**Background:** the last roller of a mobile belt conveyor turns the belt back, tensions it and keeps it in the middle. This brief covers the roller's shell.

**Requirements**
- Belt 375 mm wide, with its inner face 40 mm from the roller's axis at mid-width. The roller must centre it.
- The blocks at its ends stand 380 mm apart.
- Two bearing caps, each 76.56 mm across and 16 mm long, sit flush in the ends and turn with the shell.
- Two belt runs of 500 N each pull on it, 1.0 kN in all. A 25 kg batch may lie above it.
- The roller hangs 1,485 mm from the middle of a short stand, and the drive's weight hangs at the other end. As a counterweight, the shell should weigh 4 to 5 kg.
- 17 rpm, in dry and dusty halls.
- 300 a year.

Here weight is wanted, so the shell is an 80 mm steel tube with a 7 mm wall. It weighs about 4.4 kg, some 3 kg more than a 2 mm wall would give. At 1.485 m from the stand's middle, that adds about 4.5 kg m against the drive.

A belt climbs toward the largest diameter. I turn the middle 126 mm to 80 mm and taper both outer thirds to 79.2 mm at the ends. This crown of 1% pulls the belt back to the centre.

The length of 378 mm leaves 1 mm to each block and covers the belt's full width.

The ends are bored to 76.5 mm, 16 mm deep, so the caps are pressed in 0.06 mm tight. The thick wall leaves a shoulder behind each bore that stops the cap flush. S235 is enough for the belt's pull and the batch, and it is zinc-plated.

CAD program (build123d, mm):

```python
"""Tail tube."""

from build123d import *

ROLLER_D, ROLLER_L, ROLLER_WALL, CROWN = 80, 378, 2, 0.8
CROWN_L = ROLLER_L / 3
TUBE_EDGE = 0.3
TAIL_WALL = 7  # the crown is turned on thick tube, whose weight stands against the drive's
CAP_L = 16


def outline(*points, mode=Mode.ADD):
    """A polygon in the open sketch."""
    area = sum(a[0] * b[1] - a[1] * b[0] for a, b in zip(points, points[1:] + points[:1]))
    Polygon(*(points if area > 0 else points[::-1]), align=None, mode=mode)


def turned(*profile):
    """A body of revolution about z, from (diameter, z) corners."""
    with BuildPart() as body:
        with BuildSketch(Plane.XZ):
            outline(*[(d / 2, z) for d, z in profile])
        revolve(axis=Axis.Z)
    return body.part


def two_ended(*profile):
    """The corners of a shaft that is alike at both ends, from those of its +z half."""
    return [(d, -z) for d, z in profile[::-1]] + list(profile)


CAP_D = ROLLER_D - 2 * ROLLER_WALL + 0.5  # the tube's ends are bored true
crown = CROWN
wall = TAIL_WALL

end, bore = ROLLER_L / 2, ROLLER_D - 2 * wall
outside = [(ROLLER_D, end - CROWN_L)] if crown else []
outside += [(ROLLER_D - crown, end - TUBE_EDGE), (ROLLER_D - crown - 2 * TUBE_EDGE, end)]
inside = [(bore, end - CAP_L), (CAP_D, end - CAP_L), (CAP_D, end - TUBE_EDGE), (CAP_D + 2 * TUBE_EDGE, end)]

result = turned(*two_ended(*outside), *two_ended(*inside)[::-1])
```
